The deck of an indoor robot is a 6 mm aluminium disc on four posts, and it reaches well beyond them at front and rear. This part runs fore and aft under the disc and holds up that overhang, one over each pair of posts.

Requirements, measured from the middle between its two posts:
- Posts 18 mm in diameter with flat tops, at 70 mm either way. An M5 screw comes down through the disc into each.
- The machine on the deck presses down with up to 330 N at 141 mm from the middle.
- The disc must lie flat on it.
- The robot's cover leaves 390 mm of length.
- Dry indoor air.
- 2,000 a year.

The load hangs 71 mm beyond the post, so the rib sees 330 N x 71 mm = 23 N m there. A flat strip would be heavy for that. A channel bent from 2 mm DC01 sheet does it with little metal, and laser and press brake need no special tool at this number.

It is 28 mm wide and 24 mm deep, open downward, with its back flat against the disc. Less the screw hole, its section modulus is about 510 mm³, so the stress over the post is 46 MPa.

The width comes from the post: inside the bends, with their 2 mm radius, 20 mm stays flat, and the 18 mm post top bears fully on it. At 370 mm long the rib supports the disc 44 mm past the load and still clears the cover. Two 5.5 mm holes pass the post screws, so it needs no fasteners of its own. Zinc plating keeps off rust.

The model, in build123d:

```python
"""Top rib. A channel that carries the top plate's overhang; its back lies on z = 0."""

import math
from build123d import *

SHEET, BEND_R = 2, 2  # thickness, and inside radius of the bends
POST_Y = 70
CHANNEL_W, CHANNEL_H, CHANNEL_L = 28, 24, 370  # top ribs
CLEAR = {3: 3.4, 4: 4.5, 5: 5.5, 6: 6.6}  # clearance holes


def pair(pitch, at=(0, 0), angle=0):
    """Two places on a line through at."""
    return [(at[0] + i * pitch / 2 * math.cos(math.radians(angle)), at[1] + i * pitch / 2 * math.sin(math.radians(angle))) for i in (-1, 1)]


def folded(plane, points, thickness=SHEET, radius=BEND_R):
    """Section of a bent sheet whose middle line runs through points."""
    with BuildSketch(plane) as section:
        with BuildLine():
            FilletPolyline(*points, radius=radius + thickness / 2)
        trace(line_width=thickness)
    return section.sketch


x, z = (CHANNEL_W - SHEET) / 2, -SHEET / 2
with BuildPart() as rib:
    extrude(folded(Plane.XZ, [(-x, -CHANNEL_H), (-x, z), (x, z), (x, -CHANNEL_H)]), amount=CHANNEL_L / 2, both=True)
    with Locations(*pair(2 * POST_Y, angle=90)):
        Hole(CLEAR[5] / 2)

result = rib.part
```
